Mortar sticks to the underside of a conveyor belt and must be wiped off on its way back.

- The belt is 558 mm wide and runs at 0.08 m/s. Its joint is a row of metal hinges that passes the blade on every turn.
- A 20 mm square bar crosses under the belt, with its axis 34 mm from the belt's surface and one face square to the belt.
- That face meets the oncoming belt first. It has M6 threads on its centre line, at the middle and 220 mm to each side.
- The side plates are 564 mm apart.
- A steel strip 16 mm wide clamps the blade at the threads.
- Wet, abrasive mortar. 300 a year.

The belt's hinges would catch on a stiff edge, so the blade is natural rubber, 5 mm thick, and bends to let them pass. It is a plain strip cut from sheet.

Its height follows from the bar. From the bar's lower edge to its axis is 10 mm, then 34 mm to the belt, and 1.5 mm more so that the tip presses: 45.5 mm. About 27 mm stands free above the clamping strip. The belt drags the tip toward the bar, so the bar backs the blade and the drag does not pull it off its screws.

The length is 548 mm, 5 mm inside each edge of the belt and clear of the side plates. Three 6.6 mm holes lie 10 mm from the lower edge. When the tip is worn, a new strip costs three screws and a few minutes.

The model, in CadQuery:

```python
"""Scraper blade."""

import cadquery as cq

CLEAR = {3: 3.4, 4: 4.5, 5: 5.5, 6: 6.6, 8: 9, 10: 11, 12: 13, 16: 18}  # clearance holes by thread size; up to M10 they are the medium series of ISO 273
BELT_W = 558
STRIP_L = BELT_W - 10
STRIP_SCREW_X = (-220, 0, 220)
SCRAPER_OFF = 34
SCRAPER_BAR = 20
BLADE_T = 5
BLADE_PRESS = 1.5
length = STRIP_L
height = SCRAPER_OFF + BLADE_PRESS + SCRAPER_BAR / 2
thickness = BLADE_T
holes_up = SCRAPER_BAR / 2

strip = (
    cq.Workplane("XY")
    .box(length, height, thickness, centered=(True, False, False))
    .pushPoints([(x, holes_up) for x in STRIP_SCREW_X])
    .circle(CLEAR[6] / 2)
    .cutThruAll()
)

result = strip
```
